A robot's mortar printing head carries its own supply of liquid accelerator, which a small pump draws off.

Datum: the axis of the head's square steel block, z up, x away from the robot.
- Hold at least 1.5 litres up to a visible mark.
- Block face at x = 55 mm, 110 mm wide, with M6 threads at y = ±44, z = -20 and 60.
- Room: x up to 300, y ±56, z from -55 to 210 mm. Cables and hoses pass outside it, except a 42 mm hose that crosses its upper edge on the +y side; the hose's middle runs through (262, 45, 228) and (220, 78, 172).
- Filler: push-in cap with a venting membrane, for a 34 mm hole, on top, reachable from above.
- Outlet: a bonded threaded insert, 14 mm diameter and 11 mm long with a 20 mm flange, facing +y at (110, 44, -22).
- The head mostly stays upright, and stops with up to 2 g.
- Splashed and washed daily. Empty, it should be light.
- Yearly need: 60.

A hollow body with a mounting plate and two bosses would need a costly blow mould, too much for 60 a year. Laser-sintered PA12 makes it in one piece; loose powder leaves by the filler hole. Sintered walls can weep, so the tank is sealed by vapour smoothing. A soak test with the accelerator is still to be done.

The body is 72 mm wide with 3 mm walls and holds about 2.5 litres to the brim, 1.8 to the filling mark. The dark sintered wall is opaque, so the level can't be seen against a mark on its outside. The mark is therefore a tongue inside the tank, which is seen through the open filler. It grows from the +y wall and reaches 12 mm into view under the 34 mm hole, and its flat top lies 76 mm below the neck's rim. The tank is full when the liquid just covers the tongue; in poor light that takes a lamp. The tank's underside slopes down toward the block, so the liquid runs to the outlet. About 0.1 litre stays below the outlet's bore.

A plate of 110 x 110 x 6 mm lies on the block. Its four screws are outside the body's width, so a key reaches three of them straight from the front. The fourth lies behind the outlet's boss and needs a ball-ended key, put in aslant.

Outer edges are rounded by 8 mm and inner ones by 5, which keeps the wall even. A panel raised by 2 mm stiffens one large side. The outlet's boss is 24 mm across, to give the insert wall to bond to.

The part in build123d (millimetres):

```python
"""Accelerator tank."""

import math
from collections import namedtuple
from build123d import *

X, Y, Z = Vector(1, 0, 0), Vector(0, 1, 0), Vector(0, 0, 1)


def facing(point, normal, across=None):
    """A place at point whose z is normal and whose x is across."""
    return Plane(point, x_dir=across if across is not None else (Y if abs(normal.X) > 0.9 else X), z_dir=normal).location


def polar(r, angle, about=(0, 0)):
    return about[0] + r * math.cos(math.radians(angle)), about[1] + r * math.sin(math.radians(angle))


def corners(x, y):
    return [(x, y), (-x, y), (-x, -y), (x, -y)]


class Bolts(namedtuple("Bolts", "on at m grip length")):
    """Screws at the points of a joint face, whose z looks toward their heads; grip is what they clamp."""

    def moved(self, place):
        return self._replace(on=place * self.on)

    @property
    def seat(self):
        return self.on * Pos(0, 0, self.grip)

    @property
    def depth(self):
        return math.ceil(self.length - self.grip + 2 * PITCH[self.m])


PITCH = {3: 0.5, 4: 0.7, 5: 0.8, 6: 1, 8: 1.25, 10: 1.5, 12: 1.75, 16: 2, 20: 2.5, 24: 3}  # ISO 261
CLEARANCE = {3: 3.4, 4: 4.5, 5: 5.5, 6: 6.6, 8: 9, 10: 11, 12: 13.5, 16: 17.5, 20: 22, 24: 25}  # ISO 273
BLOCK_SIDE = 110
TANK_OUTLINE = [(67, -38, 12), (130, -32, 14), (278, 122, 14), (278, 180, 14), (150, 184, 14), (67, 112, 12)]
TANK_BOLTS = Bolts(facing((BLOCK_SIDE / 2, 0, 0), X), [(y, z) for y in (-44, 44) for z in (-20, 60)], 6, 6, 16)
FROM_RIGHT = facing((0, 0, 0), -Y)


def belt(circles, grow=0):
    """The face inside a belt laid round circles (x, y, r), which are listed anticlockwise."""
    circles = [(x, y, r + grow) for x, y, r in circles]
    if len(circles) == 1:
        return Face(Wire.make_circle(circles[0][2], Plane((*circles[0][:2], 0))))
    pairs = list(zip(circles, circles[1:] + circles[:1]))
    outward = [math.degrees(math.atan2(b[1] - a[1], b[0] - a[0]) - math.acos((a[2] - b[2]) / math.dist(a[:2], b[:2]))) for a, b in pairs]
    edges = []
    for (a, b), before, after in zip(pairs, outward[-1:] + outward, outward):
        edges.append(Edge.make_three_point_arc(*(polar(a[2], t, a) for t in (before, before + (after - before) % 360 / 2, after))))
        edges.append(Edge.make_line(polar(a[2], after, a), polar(b[2], after, b)))
    return Face(Wire(edges))


def oblong(w, h, r, at=(0, 0)):
    """The corner circles of a rounded rectangle."""
    return [(at[0] + x, at[1] + y, r) for x, y in corners(w / 2 - r, h / 2 - r)]


def prism(circles, low, high, on=Pos(), grow=0):
    return on * Pos(0, 0, low) * Solid.extrude(belt(circles, grow), Z * (high - low))


def rod(d, low, high, on=Pos()):
    return on * Solid.make_cylinder(d / 2, high - low, Plane((0, 0, low)))


TANK_W, TANK_WALL, TANK_FILLER, TANK_OUTLET = 72, 3, Pos(190, 0, 192), facing((110, 44, -22), Y)
INSERT_D = 14
INSERT_FLANGE = 1.5
TANK_PANEL, TANK_LEVEL = [(160, 24, 6), (196, 54, 6), (206, 108, 6), (146, 96, 6)], [(186, 127, 3), (194, 127, 3)]  # on its left side: a raised stiffening panel, and inside, under the filler, a tongue whose top is the filling mark

with BuildPart() as tank:
    add(prism(TANK_OUTLINE, -TANK_W / 2, TANK_W / 2, FROM_RIGHT))
    fillet(tank.edges().filter_by(Axis.Y, reverse=True), 8)
    add(prism(oblong(BLOCK_SIDE, 110, 8, (0, 20)), 0, TANK_BOLTS.grip, TANK_BOLTS.on))
    add([rod(44, 0, 14, TANK_FILLER), rod(24, -10, -INSERT_FLANGE, TANK_OUTLET)])
    add(prism(TANK_PANEL, -TANK_W / 2 - 2, 0, FROM_RIGHT))
    room = prism(TANK_OUTLINE, TANK_WALL - TANK_W / 2, TANK_W / 2 - TANK_WALL, FROM_RIGHT, -TANK_WALL)
    add([room.fillet(5, room.edges().filter_by(Axis.Y, reverse=True)), rod(34, -8, 14, TANK_FILLER)], mode=Mode.SUBTRACT)
    add(prism(TANK_LEVEL, 1 - TANK_W / 2, -5, FROM_RIGHT))  # rooted in the wall, and seen through the filler
    add([rod(CLEARANCE[6], 0, TANK_BOLTS.grip, TANK_BOLTS.on * Pos(*p)) for p in TANK_BOLTS.at], mode=Mode.SUBTRACT)
    add(rod(INSERT_D + 0.3, -14, 0, TANK_OUTLET), mode=Mode.SUBTRACT)

result = tank.part
```
